- Fitted on the end of a motor's shaft, it turns a small counting wheel and centres the magnet that an angle sensor reads.
- Datum: the shaft's shoulder, 8 mm across. Beyond it stands a knurled seat, 5.08 mm across and 2.5 long.
- A disc magnet, 6 mm across and 2 thick, is bonded on the shaft's end, so its top lies at 4.5 mm.
- The counting wheel is aluminium, with 36 teeth of module 0.4, 16.2 mm from the shaft's axis. Its teeth stand from 2.7 to 4.5 mm.
- The wheel must turn one and a quarter times for each turn of the shaft.
- The housing has a 12 mm hole round the shaft up to 2.2 mm; beyond that there is room for teeth.
- Up to 1,600 rpm with hardly any load. No grease may reach the circuit board above.
- One per drive, 20 a year.

The ratio settles the teeth: 36 x 1.25 = 45, and 0.4 x (45 + 36) / 2 gives the 16.2 mm between axes. Acetal runs dry on the aluminium wheel and does not disturb the magnet's field. The blank is turned and its teeth are hobbed.

The toothed disc is 1.8 mm thick, as wide as the wheel's teeth. Below it a hub 8 mm across and 2.7 long stands on the shaft's shoulder. It passes the housing's 12 mm hole with 2 mm to spare all round, and holds the teeth 0.5 mm above the housing.

The 5 mm bore is pressed on the 5.08 mm knurl, which is enough for so little torque. At the top it opens to 6.1 mm, 2 mm deep. That pocket centres the magnet within 0.05 mm, ends level with the shaft's end and leaves the magnet flush with the teeth.

The model, in CadQuery:

```python
"""Sensor pinion. It centres the rotor's magnet on the end of the shaft.

The shaft's shoulder, from which the brief measures, lies at z = JOURNAL_END = 36.8.
"""

import math
import cadquery as cq

BALL_W = 5
BOSS_Z = 23.8
SPACER_L = 3
FAR_BEARING_Z = BOSS_Z + BALL_W + SPACER_L
JOURNAL_END = FAR_BEARING_Z + BALL_W
MODULE = 0.4
BACKLASH = 0.04
PINION = 45
SENSOR_GEAR_Z = 39.5
SENSOR_GEAR_END = 41.3
ROTOR_MAGNET = (6, 2)
PINION_BORE = 5
PINION_HUB_D = 8
MAGNET_PLAY = 0.1


def polar(r, angle):
    return (r * math.cos(math.radians(angle)), r * math.sin(math.radians(angle)))


def flanks(teeth, shift, backlash, root, tip, steps=2):
    """For each tooth of a 20 degree involute gear, the points up one flank and down the other; a tooth lies on +x."""
    pressure = math.radians(20)
    base, involute = MODULE * teeth * math.cos(pressure), lambda a: math.tan(a) - a
    half = (math.pi / 2 + 2 * shift * math.tan(pressure) - backlash / MODULE) / teeth + involute(pressure)
    diameters = [root + (tip - root) * k / steps for k in range(steps + 1)]
    rise = [(d / 2, math.degrees(half - involute(math.acos(base / d)))) for d in diameters]
    return [([polar(r, 360 * k / teeth - a) for r, a in rise], [polar(r, 360 * k / teeth + a) for r, a in rise[::-1]]) for k in range(teeth)]


def gear(teeth, shift):
    sides = flanks(teeth, shift, BACKLASH, MODULE * (teeth - 2.5 + 2 * shift), MODULE * (teeth + 2 + 2 * shift))
    profile = cq.Workplane("XY", origin=(0, 0, SENSOR_GEAR_Z)).moveTo(*sides[-1][1][-1])
    for up, down in sides:
        profile = (
            profile.lineTo(*up[0])
            .threePointArc(up[1], up[2])
            .lineTo(*down[0])
            .threePointArc(down[1], down[2])
        )
    return profile.close()


hub = (
    cq.Workplane("XY", origin=(0, 0, JOURNAL_END))
    .circle(PINION_HUB_D / 2)
    .extrude(SENSOR_GEAR_Z - JOURNAL_END)
)

pinion = (
    gear(PINION, 0)
    .extrude(SENSOR_GEAR_END - SENSOR_GEAR_Z)
    .union(hub)
    .faces(">Z")
    .workplane(origin=(0, 0, SENSOR_GEAR_END))
    .cboreHole(PINION_BORE, ROTOR_MAGNET[0] + MAGNET_PLAY, ROTOR_MAGNET[1])
)

result = pinion
```
